A robot's pedestal rises through the roof of its control cabinet. Keep carton dust out of the gap without letting the arm's forces reach the thin roof. The roof has a 258 mm square window. In it stands the pedestal's head, 250 mm square with 8 mm corner radii, and on the head lies a 270 mm square mounting plate whose underside is 9.6 mm above the roof. The plate is bolted down after the seal is in place. The hall is dry, and the yearly need is 200.

The seal has to be soft, so that the roof carries only its squeeze, and closed-cell, so that dust cannot work through it. EPDM foam does both. I make it 12 mm thick: pressed into the 9.6 mm gap it gives up 2.4 mm, or 20%, which also takes up a roof that is not quite flat.

In plan it is a square ring. The inside is 250 mm with 8 mm corners, so it hugs the head and centres itself without glue. The outside is 270 mm, flush with the plate above. That gives a ring 10 mm wide, of which 6 mm lies on the roof beyond the window's edge and the rest bridges the gap. It is cut from sheet in one stroke.

CAD program (FreeCAD, mm):

```python
"""Roof gasket. Hugs the pedestal's head; the mounting plate presses it on the cabinet's roof."""

import FreeCAD as App
import Part
from FreeCAD import Vector

HEAD = dict(w=250, gasket_t=12)
MOUNT = dict(w=270)


def plate(w, l, t, r):
    """A flat blank with round corners."""
    blank = Part.makeBox(w, l, t, Vector(-w / 2, -l / 2, 0))
    corners = [e for e in blank.Edges if e.BoundBox.ZLength > t / 2]
    return blank.makeFillet(r, corners)


gasket = plate(MOUNT["w"], MOUNT["w"], HEAD["gasket_t"], 4)
gasket = gasket.cut(plate(HEAD["w"], HEAD["w"], HEAD["gasket_t"], 8))

result = gasket
Part.show(result)
```
